The motor nacelle of a model flying boat sits on top of the fin, and this is the floor between them. Datum: middle of the motor's seat, x forward along the shaft, in mm.

- Fin below: 18 wide, from x -37 aft. Its 6 thick core rises through the floor from x -68 aft and is already standing, so the floor comes on from ahead.
- Lead channel in the fin: 6 wide, mouth at x -46 to -68. Its leads spread to three plugs, 15 wide together, in the nacelle.
- Nacelle walls stand on the floor. Outer faces: 18.3 from the centreline from x -3 to -49, then radius 284 through 17°, to 5.9 at x -132.
- The motor's mounting plate stands in front, at x -3.
- Motor pull: 7 N forward.
- Yearly need: 100.

The load is light and the glue area large: 7 N on some 900 mm² of fin top is below 0.01 MPa in shear. Plain 6 mm foam is enough, and it is thick enough to hold the core upright along the slot.

The outline follows the outer faces of the nacelle's walls, so they stand fully on it. From the tail a slot 6 mm wide runs forward to x -68. Being open aft, it lets the floor slide on from ahead, round the standing core.

The slot ends in an opening of 24 x 15 mm over the channel's mouth. It is wider than the channel because the leads fan out here toward their plugs. Beside the slot the tail runs out to legs just 2.9 mm wide, which are fragile until they are glued. All edges are square, so it is cut from flat sheet in one pass.

CAD program (build123d, mm):

```python
"""Nacelle floor. x and y count from the middle of the motor's seat; z = 0 is the floor's underside, 37 below it."""

import math
from build123d import *

SHEET = 6
RISER_X, RISER_W = (-44, -68), 15  # the channel's mouth in the nacelle's floor
NACELLE_HALF, NACELLE_TAPER_X, NACELLE_R, NACELLE_TAPER = 18.3, -49, 284, 17
MOUNT_T = 3


def sin(a):
    return math.sin(math.radians(a))


def cos(a):
    return math.cos(math.radians(a))


def ahead(p, heading, distance):
    return (p[0] + distance * cos(heading), p[1] + distance * sin(heading))


class Course:
    """A fair line of straights and tangent arcs."""

    def __init__(self, start, heading, legs):
        self.start, self.heading = start, heading
        self.legs = [(math.radians(abs(leg[1])) * leg[0], leg[1]) if isinstance(leg, tuple) else (leg, 0) for leg in legs]
        self.knots = [sum(run for run, _ in self.legs[:k]) for k in range(len(legs) + 1)]
        self.length = self.knots[-1]

    def at(self, s, left=0):
        """Point and heading s along the line and so far to its left; past its ends it runs on straight."""
        p, heading = ahead(self.start, self.heading, min(s, 0)), self.heading
        for (run, turn), knot in zip(self.legs, self.knots):
            part = min(max(s - knot, 0), run)
            angle = turn * part / run
            p = ahead(p, heading + angle / 2, 2 * run / math.radians(turn) * sin(angle / 2) if turn else part)
            heading += angle
        return ahead(ahead(p, heading, max(s - self.length, 0)), heading + 90, left), heading

    def where(self, x, left=0):
        """How far along the line station x lies."""
        s = self.length / 2
        for _ in range(12):
            p, heading = self.at(s, left)
            s += (x - p[0]) / cos(heading)
        return s

    def value(self, x, left=0):
        return self.at(self.where(x, left), left)[0][1]

    def draw(self, s0, s1, left=0):
        stops = [s0, *(k for k in self.knots if s0 + 0.01 < k < s1 - 0.01), s1]
        edges = []
        for a, b in zip(stops, stops[1:]):
            (p, first), (m, _), (q, last) = (self.at(s, left) for s in (a, (a + b) / 2, b))
            edges.append(Edge.make_three_point_arc(p, m, q) if abs(last - first) > 0.01 else Edge.make_line(p, q))
        return edges

    def band(self, s0, s1, near, far):
        """The strip between two parallels of the line, with square ends."""
        ends = [Edge.make_line(self.at(s, near)[0], self.at(s, far)[0]) for s in (s0, s1)]
        return Face(Wire(self.draw(s0, s1, near) + self.draw(s0, s1, far) + ends))

    def seat(self, x, left=0):
        """A place on a side-view line: x forward along it, z up from it."""
        (px, pz), heading = self.at(self.where(x), left)
        return Location((px, 0, pz), (0, -(heading if cos(heading) > 0 else heading - 180), 0))

    def wall(self, x, z):
        """A place on a line seen from above: x forward along it, y up, z inboard."""
        p, heading = self.at(self.where(x))
        return Plane((*p, z), ahead((0, 0), heading, -1), ahead((0, 0), heading + 90, 1))


NACELLE_PLAN = Course((-MOUNT_T, NACELLE_HALF), 180, [-MOUNT_T - NACELLE_TAPER_X, (NACELLE_R, NACELLE_TAPER)])
NACELLE_END = NACELLE_PLAN.at(NACELLE_PLAN.length)[0]

front, back = RISER_X
with BuildPart() as floor:
    with BuildSketch():
        with BuildLine():
            add(NACELLE_PLAN.draw(0, NACELLE_PLAN.length))
            Polyline(NACELLE_END, (NACELLE_END[0], SHEET / 2), (back, SHEET / 2), (back, RISER_W / 2), (front, RISER_W / 2), (front, 0))
            Line(NACELLE_PLAN.start, (-MOUNT_T, 0))
            mirror(about=Plane.XZ)
        make_face()
    extrude(amount=SHEET)

result = floor.part
```
